- Lower half of a coil winder's two-speed gearbox. The cover meets it at shaft height and follows its flange.
- Datum: shaft plane, middle of the case; x runs along the shafts.
- Shafts: y = 130, 22 and -98. Bearings 62, 72 and 85 mm across, inner faces at x = ±82.
- Largest gears: 114, 165 and 186 mm across, within x = ±75.
- Bearing caps: seated at x = ±110, each with four M8 screws at 45 degrees, on circles of 80, 90 and 103 mm.
- Supports: tops at z = -120, with holes for M12 bolts from below at x = ±120, y = ±170. The gearbox slides in along x on ledges outside y = ±187.
- Chain: pulls up to 10.4 kN, mostly upward, at x = 155, y = -98.
- Oil bath; sight glass and drain, both M16 x 1.5, face -x. An M6 earth screw is needed.
- Side walls: y = ±277.
- 40 a year.

Splitting the box at the shafts lets them drop in complete with gears and bearings.
- It is a full-mould iron casting. At 40 a year, foam patterns save a pattern set and core boxes.
- Case and cover are dowelled together before the bearing bores are finished, so the bores are round across the joint. Eight M10 screws hold the halves.
- Walls and floor are 10 mm. The room is 106 mm deep, 13 mm more than the largest gear's radius.
- Bosses carry the bearing seats out to the caps at x = ±110.
- Two skids, 272 x 80 mm, run along x. They slide on the ledges and take the M12 threads beyond the case's ends. The floor stays 4 mm higher, so only the skids need milling underneath. Notches in them let a drift reach the dowels.
- The sight glass is centred 26 mm under the shafts. The smallest bearing has a radius of 31 mm, so it still dips.
- The drain hole's lower edge is 1 mm above the floor.

CAD program (CadQuery, mm):

```python
"""Gear case."""

from math import copysign, cos, radians, sin
import cadquery as cq

SIDES = (-1, 1)
GEARBOX_BASE = 120
MODULE = 3
HIGH_TEETH = (36, 36)
FINAL_TEETH = (20, 60)
INPUT_Y = 130
LAY_Y = INPUT_Y - MODULE * sum(HIGH_TEETH) / 2
OUTPUT_Y = LAY_Y - MODULE * sum(FINAL_TEETH) / 2
ROOM_X, ROOM_Y, ROOM_DOWN, CASE_WALL = 80, 200, 106, 10
CASE_X, CASE_Y, CASE_FLANGE_T, CASE_BEAM_H = 110, 225, 14, 40
CASE_BOLTS = [(s * 100, y) for s, first in zip(SIDES, (-205, -175)) for y in (first, -35, 78, 192)]
CASE_DOWELS = [(60, -217), (-60, 217)]
CASE_FEET = [(s * 120, t * 170) for s in (-1, 1) for t in (-1, 1)]
SKID = (272, 80, 22)
SKID_Y = 185
SKID_NOTCH = 29
CASE_THREAD_L = 24
CAP_THREAD_L = 17
DOWEL_D = 8
INPUT_BEARING, LAY_BEARING, OUTPUT_BEARING = (25, 62, 17), (35, 72, 17), (45, 85, 19)  # 6305, 6207, 6209
GEAR_SHAFTS = [(INPUT_Y, INPUT_BEARING), (LAY_Y, LAY_BEARING), (OUTPUT_Y, OUTPUT_BEARING)]
CAP_CIRCLE_OVER, CAP_RIM_OVER = 18, 36  # over the bearing's outside
GLASS_AT = (-180, -26)
DRAIN_AT = (-100, -97)
CASE_EARTH_AT, CASE_EARTH_BOSS_D, CASE_EARTH_THREAD_L = (192, -48), 20, 14
PORT_D = 16
PORT_BOSS = 4
PORT_BOSS_D = 30
PORT_X = ROOM_X + CASE_WALL + PORT_BOSS


def polar(r, angle, centre=(0, 0)):
    return centre[0] + r * cos(radians(angle)), centre[1] + r * sin(radians(angle))


def bolt_circle(d, count, start=0):
    return [polar(d / 2, start + k * 360 / count) for k in range(count)]


PITCH = {3: 0.5, 4: 0.7, 5: 0.8, 6: 1, 8: 1.25, 10: 1.5, 12: 1.75, 16: 2, 20: 2.5}


def rods(plane, points, d, length):
    """Round rods from a workplane; a negative length runs against its normal."""
    return plane.pushPoints(points).circle(d / 2).extrude(length)


def tap_blind(plane, points, m, depth):
    """The cutter of a blind thread, its core hole two pitches deeper."""
    core, core_depth = m - PITCH[m], depth + copysign(2 * PITCH[m], depth)
    return rods(plane, points, m, depth).union(rods(plane, points, core, core_depth))


def rounded(w, h, r, bottom, height, places=((0, 0),)):
    """Upright blocks with rounded corners."""
    return (
        cq.Workplane("XY", origin=(0, 0, bottom))
        .pushPoints(list(places))
        .box(w, h, height, centered=(True, True, False))
        .edges("|Z")
        .fillet(r)
    )


def upright(x):
    """A workplane across X, its local axes along Y and Z."""
    return cq.Workplane("YZ", origin=(x, 0, 0))


def cap_screws(bearing):
    return bolt_circle(bearing[1] + CAP_CIRCLE_OVER, 4, 45)


CASE_PORTS = [(-CASE_X, GLASS_AT), (-PORT_X, DRAIN_AT)]


def gear_case_casting():
    height = GEARBOX_BASE - 4
    casting = (
        rounded(2 * (ROOM_X + CASE_WALL), 2 * (ROOM_Y + CASE_WALL), 16, -height, height)
        .faces("<Z")
        .edges()
        .fillet(6)
    )
    casting = casting.union(rounded(2 * CASE_X, 2 * CASE_Y, 14, -CASE_FLANGE_T, CASE_FLANGE_T))
    beams = [(x * 0.95, y) for x, y in CASE_BOLTS]
    casting = casting.union(rounded(CASE_X - ROOM_X, 24, 6, -CASE_BEAM_H, CASE_BEAM_H, beams))
    for y, bearing in GEAR_SHAFTS:
        r = (bearing[1] + CAP_RIM_OVER) / 2
        casting = casting.union(
            cq.Workplane("YZ")
            .moveTo(y - r, 0)
            .threePointArc((y, -r), (y + r, 0))
            .close()
            .extrude(CASE_X, both=True)
        )

    casting = casting.union(rounded(*SKID[:2], 8, -GEARBOX_BASE, SKID[2], [(0, s * SKID_Y) for s in SIDES]))
    notches = [(x, copysign(CASE_Y, y)) for x, y in CASE_DOWELS]  # a drift reaches the dowels through them
    casting = casting.cut(rounded(SKID_NOTCH, SKID_NOTCH, 6, -GEARBOX_BASE, SKID[2], notches))

    for x, place in CASE_PORTS:
        casting = casting.union(rods(upright(x), [place], PORT_BOSS_D, -x - ROOM_X))
    casting = casting.union(rods(upright(CASE_X), [CASE_EARTH_AT], CASE_EARTH_BOSS_D, ROOM_X - CASE_X))

    core = rounded(2 * ROOM_X, 2 * ROOM_Y, 6, -ROOM_DOWN, ROOM_DOWN).faces("<Z").edges().fillet(4)
    return casting.cut(core)


case = gear_case_casting()
for y, bearing in GEAR_SHAFTS:
    case = case.cut(rods(upright(-CASE_X), [(y, 0)], bearing[1], 2 * CASE_X))

cap_threads = [(y + u, v) for y, bearing in GEAR_SHAFTS for u, v in cap_screws(bearing) if v < 0]
for s in SIDES:
    case = case.cut(tap_blind(upright(s * CASE_X), cap_threads, 8, -s * CAP_THREAD_L))

case = case.cut(tap_blind(cq.Workplane("XY"), CASE_BOLTS, 10, -CASE_THREAD_L))
# the boss's face stays bare for the earth lug
case = case.cut(tap_blind(upright(CASE_X), [CASE_EARTH_AT], 6, -CASE_EARTH_THREAD_L))
case = case.cut(rods(cq.Workplane("XY"), CASE_DOWELS, DOWEL_D, -CASE_FLANGE_T))
case = case.cut(rods(cq.Workplane("XY", origin=(0, 0, -GEARBOX_BASE)), CASE_FEET, 12, SKID[2]))
for x, place in CASE_PORTS:
    case = case.cut(rods(upright(x), [place], PORT_D, PORT_BOSS + 2 - x - ROOM_X))

result = case
```
